- The large gear of the first stage in a robot's drive reducer. It must turn four times slower than the motor.
- Datum: the countershaft's axis, with z = 0 where the next pinion's 19 mm boss touches this gear. A ball bearing's inner ring, 20.4 mm across, touches it at z = 20 mm.
- The shaft is 15 mm, with a 5 × 5 × 16 mm key centred at z = 10 mm and sunk 3 mm.
- The motor's pinion has 20 teeth of module 1.5, from z = 2 to 18 mm, at a centre distance of 75 mm.
- A 28 mm hub turns on a parallel axis 78.75 mm away.
- Torque is 4.4 N m steady and 10.6 N m at peak, at about 550 rpm.
- Greased, in a closed case. Ten a year.

Centre distance and module settle the teeth: 2 × 75 / 1.5 − 20 = 80, which is the 4:1 asked for. The tip circle is 123 mm, so the gear passes the neighbouring hub by 78.75 − 61.5 − 14 = 3.25 mm.

At peak the teeth carry 10.6 / 0.060 = 177 N. Over a 16 mm face that bends them by only about 17 MPa. Wear matters more than strength, so I choose C45 steel, turned, hobbed and hardened, with the bore ground afterwards.

Bosses 19 mm across stand 2 mm proud on each side. They touch only the bearing's inner ring and the next pinion, and keep the teeth off both. The keyway breaks through these thin bosses; the key bears in the 16 mm body between them. The body stays a plain disc, because lightening holes would only add work.

CAD program (CadQuery, mm):

```python
"""First wheel."""

from math import acos, cos, pi, radians, sin, tan
import cadquery as cq

LEAD = 0.5  # lead-in chamfer on shaft ends, spigots and seats
KEY = {"spur": (5, 5, 16, 3)}
SPUR_M = 1.5
SPUR_FIRST = 80
SPUR_W = 16
SPUR_L = 20
SPUR_BORE = 15
SPUR_BOSS = 19


def polar(r, angle):
    return r * cos(angle), r * sin(angle)


def keyway_top(d, key):
    _, high, _, sunk = KEY[key]
    return d / 2 - sunk + high + 0.3


def tooth_angle(m, teeth, r, backlash):
    """Half the angle that an involute tooth of 20 degrees takes up at radius r."""
    pitch_r, alpha = m * teeth / 2, radians(20)
    there = acos(min(pitch_r * cos(alpha) / r, 1))
    return (pi * m / 2 - backlash) / (2 * pitch_r) + tan(alpha) - alpha - tan(there) + there


def spur_teeth(plane, m, teeth):
    """The outline of a spur gear, with a tooth on +x."""
    pitch_r = m * teeth / 2
    root, tip, step = pitch_r - 1.25 * m, pitch_r + m, 2 * pi / teeth
    middle = (root + tip) / 2
    low, mid, high = [tooth_angle(m, teeth, r, 0.06 * m) for r in (root, middle, tip)]
    wire = plane.moveTo(*polar(root, -low))
    for k in range(teeth):
        a = k * step
        wire = (
            wire.threePointArc(polar(middle, a - mid), polar(tip, a - high))
            .threePointArc(polar(tip, a), polar(tip, a + high))
            .threePointArc(polar(middle, a + mid), polar(root, a + low))
            .threePointArc(polar(root, a + step / 2), polar(root, a + step - low))
        )
    return wire.close()


teeth = SPUR_FIRST
length = SPUR_L
key = "spur"

boss = (SPUR_L - SPUR_W) / 2
wheel = spur_teeth(cq.Workplane("XY", origin=(0, 0, boss)), SPUR_M, teeth).extrude(SPUR_W)
hub = cq.Workplane("XY").circle(SPUR_BOSS / 2).extrude(length)

# A bored seat with its lead-in at both ends
wheel = (
    wheel.union(hub)
    .faces(">Z").workplane(origin=(0, 0, length)).hole(SPUR_BORE)
    .faces("<Z or >Z").edges(cq.selectors.RadiusNthSelector(0)).chamfer(LEAD)
)

# The keyway through the hub along z, on its +x side
keyway = cq.Workplane("XY").box(keyway_top(SPUR_BORE, key), KEY[key][0], length, centered=(False, True, False))

result = wheel.cut(keyway)
```
